Behind the lifting cutter deck of a tracked mower, something must hold the two side frames at a fixed distance while the tracks skid round. It spans between two upright posts, 30 mm square, whose facing sides are 557.2 mm apart. Their centre line is 345 mm behind the road wheels' axle, the datum for x. The raised deck reaches back to x 320 and down to 197 mm above the ground, and nothing here may hang lower than that; the electrics box begins at 267.7 mm. Each track can push sideways with 750 N at ground level. The place is wet and muddy, and 500 are needed a year.

A side push at the ground bends this member, so it needs stiffness in every direction and a simple end to weld. I take 30 x 30 x 3 mm square tube in S235, sawn square to 557.2 mm. It matches the posts' width and needs no end plates.

With its centre 215 mm up, the underside is at 200 mm, just above the lowest edge of the raised deck, and the front face at x 330 leaves 10 mm behind the deck. If the brace alone took one track's moment, that would be 750 N x 0.215 m = 161 N m, or about 69 MPa in the full section.

Welding closes both ends, so an 8 mm hole in the middle of the underside vents the tube and drains it. At that hole the nominal stress rises to about 86 MPa, still far below the 235 MPa yield.

The model, in CadQuery:

```python
"""Rear brace. Spans between the posts, its underside just above the raised deck's lowest edge.
The origin is the tube's middle, 345 behind the road wheels' axle and 215 above the ground.
z runs along the tube, x points to the rear, and y points down when it is fitted, so the drain hole is on the +y side."""

import cadquery as cq

FRAME_T = 3.42
WALL_Y = 312
INSIDE_Y = WALL_Y - FRAME_T
BRACE_W = 30
BRACE_WALL = 3
BRACE_R = 6
BRACE_DRAIN = 8

POST_Y = INSIDE_Y - BRACE_W / 2


def square_tube(length):
    inner_w = BRACE_W - 2 * BRACE_WALL
    outer = cq.Workplane("XY").box(BRACE_W, BRACE_W, length).edges("|Z").fillet(BRACE_R)
    inner = cq.Workplane("XY").box(inner_w, inner_w, length).edges("|Z").fillet(BRACE_R - BRACE_WALL)
    return outer.cut(inner)


drain = (
    cq.Workplane("XZ", origin=(0, BRACE_W / 2, 0))
    .circle(BRACE_DRAIN / 2)
    .extrude(BRACE_WALL + 1)
)

brace = square_tube(2 * POST_Y - BRACE_W).cut(drain)

result = brace
```
